This is the floor of a small six-legged walking robot. It carries the electrics and the lower hip bearings. Positions are in mm from the midpoint between the middle hips, x toward the tail.

- Six upright M3 hip screws at x = −110, 0 and 88.5, y = ±30, each pushed sideways with up to 8 N.
- Five M3 standoffs to the deck above, at (−92, ±10), (18.5, ±10) and (75, 0).
- Controller on three M3 posts at (−45, ±7) and (−115, 0). It is 48 wide from x = −87 to −25, and a tongue runs on to x = −131.
- Battery 47 × 25 × 16, lying across at x = 45, y = 2, under a 10 mm strap at y = 16. It comes out without tools.
- A pair of battery wires, tied down at x = −14, y = 0.
- Users add their own parts, so spare fixing points are welcome.
- Cheap and light, dry indoor use, 500 a year.

Everything here bolts to one level, so a flat plate does the job. I laser-cut it from 3 mm acrylic, since 500 a year of a plate this long doesn't pay for a mould.

Between the outer hips it is a full 60 mm wide, so the 47 mm battery and the 48 mm wide part of the board lie wholly over it. At each hip a lobe of 8.5 mm radius leaves 6.9 mm of sheet round the 3.2 mm hole, ample for 8 N. The nose tapers and ends at x = −139, 8 mm ahead of the board's tongue.

Two slots of 3 × 11 mm, 26 mm apart, let the strap pass down just beside the 25 mm wide battery. Two small slots at x = −14 leave a 4.5 mm web for a cable tie round the battery wires.

The remaining 3.2 and 4.5 mm holes are spare fixing points. I put none at x = 45, y = ±24. One at y = 24 would lie under the battery, where a screw from below could pierce a lithium cell. One at y = −24 would be only 2.5 mm from the battery's end, and an M3 screw head has a radius of 2.8 mm.

The part in FreeCAD (millimetres):

```python
"""Bottom deck."""

import FreeCAD as App
import Part
from FreeCAD import Vector

T = 3  # acrylic sheet
M3_HOLE = 3.2
SPARE_HOLE = 3.2
WIDE_HOLE = 4.5
HIP_X = (-110, 0, 88.5)
HIP_Y = 30
WAIST = 38
LOBE_R = 8.5
NOSE_X, NOSE_W, NOSE_ROOT_Y = -139, 9, 28.5
FLARE_START, FLARE_X = (6.8, 35), -91.5  # behind the front lobes
ROW_Y = 10
STANDOFFS = [(x, y) for x in (-92, 18.5) for y in (-ROW_Y, ROW_Y)] + [(75, 0)]
BOTTOM_SPARES = [(x, y) for x in (-64, 24) for y in (-24, 24)] + [(26, -ROW_Y), (26, ROW_Y)]  # none under the battery or close to its ends
WIDE_SPARES = [(-20, -ROW_Y), (-20, ROW_Y), (-7.5, 0), (7.5, 0)]
BOARD_X = -56
BOARD_HOLES = [(11, -7), (11, 7), (-59, 0)]
POSTS = [(BOARD_X + x, y) for x, y in BOARD_HOLES]
PACK_X = 45
PACK_W = 25
STRAP_Y = 16
STRAP_T = 1
STRAP_SLOT = (3, 11)
TIE_SPAN = 4.5
TIE_SLOT = (3.5, 3)
DECK_TIE_X = -14
HIPS = [(x, side * HIP_Y) for side in (-1, 1) for x in HIP_X]


def round_holes(places, diameter):
    return [Part.makeCylinder(diameter / 2, T, Vector(x, y, 0)) for x, y in places]


def slot(x, y, size):
    """Rectangular cutter centred on x and y."""
    length, width = size
    return Part.makeBox(length, width, T, Vector(x - length / 2, y - width / 2, 0))


# nose and flares
front = HIP_X[0]
side = [(NOSE_X, NOSE_W / 2), (front - LOBE_R, NOSE_ROOT_Y), (front + FLARE_START[0], FLARE_START[1]), (FLARE_X, WAIST / 2)]
points = [Vector(x, -y, 0) for x, y in side] + [Vector(x, y, 0) for x, y in side[::-1]]
nose = Part.Face(Part.makePolygon(points + points[:1])).extrude(Vector(0, 0, T))

# body between the hip rows, with a half-round lobe outside each hip
body = Part.makeBox(HIP_X[2] - HIP_X[0] + 2 * LOBE_R, 2 * HIP_Y, T, Vector(HIP_X[0] - LOBE_R, -HIP_Y, 0))
lobes = []
for x in HIP_X:
    lobe = Part.makeCylinder(LOBE_R, T, Vector(x, HIP_Y, 0), Vector(0, 0, 1), 180)
    lobes += [lobe, lobe.rotated(Vector(x, 0, 0), Vector(0, 0, 1), 180)]
deck = body.multiFuse([nose] + lobes).removeSplitter()

cutters = round_holes(STANDOFFS, M3_HOLE)
cutters += round_holes(WIDE_SPARES, WIDE_HOLE)
cutters += round_holes(BOTTOM_SPARES, SPARE_HOLE)
cutters += round_holes([(HIP_X[2], 0)], WIDE_HOLE)
cutters += round_holes(HIPS + POSTS, M3_HOLE)  # hip studs and board posts
cutters += [slot(PACK_X + s * (PACK_W + STRAP_T) / 2, STRAP_Y, STRAP_SLOT) for s in (-1, 1)]  # for the battery strap
cutters += [slot(DECK_TIE_X, s * (TIE_SPAN + TIE_SLOT[1]) / 2, TIE_SLOT) for s in (-1, 1)]  # for the tie on the battery lead

result = deck.cut(cutters).removeSplitter()
Part.show(result)
```
